Twelve magnets of 0.03 g each ride inside this ring in a quadcopter motor at 65,000 rpm. It holds them against centrifugal force and closes their magnetic circuit. Heights are from the motor's mounting face. The magnets are 2.2 mm wide, their backs lie on a 12.96 mm circle, and they span 3.1 to 5.5. An aluminium cap centres the ring on a 12.98 mm spigot from 4.8 up to a 14 mm shoulder at 6.1, where it is bonded. Three thin leads pass underneath, their tops at 2.2. It works in open, sometimes damp air, and 40,000 are needed each year.

The ring must conduct flux, so it is steel. A free-cutting grade turned from tube needs little metal removed, and bore and outside come from one chucking, which keeps the wall even for balance. Nickel plating keeps off rust.

The bore is 13 mm, for the spigot and a thin glue line behind the magnets. The outside is 14 mm, flush with the cap. That leaves a 0.5 mm wall, from 2.8 to 6.1: it covers the magnets at both ends and clears the leads by 0.6 mm.

At 65,000 rpm each magnet pulls outward with about 8.5 N. Spread round the ring, that is 12 × 8.5 / 2π = 16 N of hoop force on 0.5 x 3.3 mm, or 10 MPa. The ring's own mass adds about 17 MPa, still low for steel.

Half a magnet's flux, from 1.1 x 2.4 mm, enters that same section at 1.6 times the density, which steel can carry. The edges have 0.1 mm chamfers.

CAD program (build123d, mm):

```python
"""Rotor ring."""

from build123d import *

BOTTOM = (Align.CENTER, Align.CENTER, Align.MIN)
BELL_D, BELL_BORE, BELL_Z, BELL_TOP = 14, 13, 2.8, 6.1


def ring(outside, bore, height):
    with BuildPart() as part:
        Cylinder(outside / 2, height, align=BOTTOM)
        Cylinder(bore / 2, height, align=BOTTOM, mode=Mode.SUBTRACT)
    return part.part


with BuildPart() as part:
    with Locations((0, 0, BELL_Z)):
        add(ring(BELL_D, BELL_BORE, BELL_TOP - BELL_Z))
    chamfer(part.edges().filter_by(GeomType.CIRCLE), 0.1)

result = part.part
```
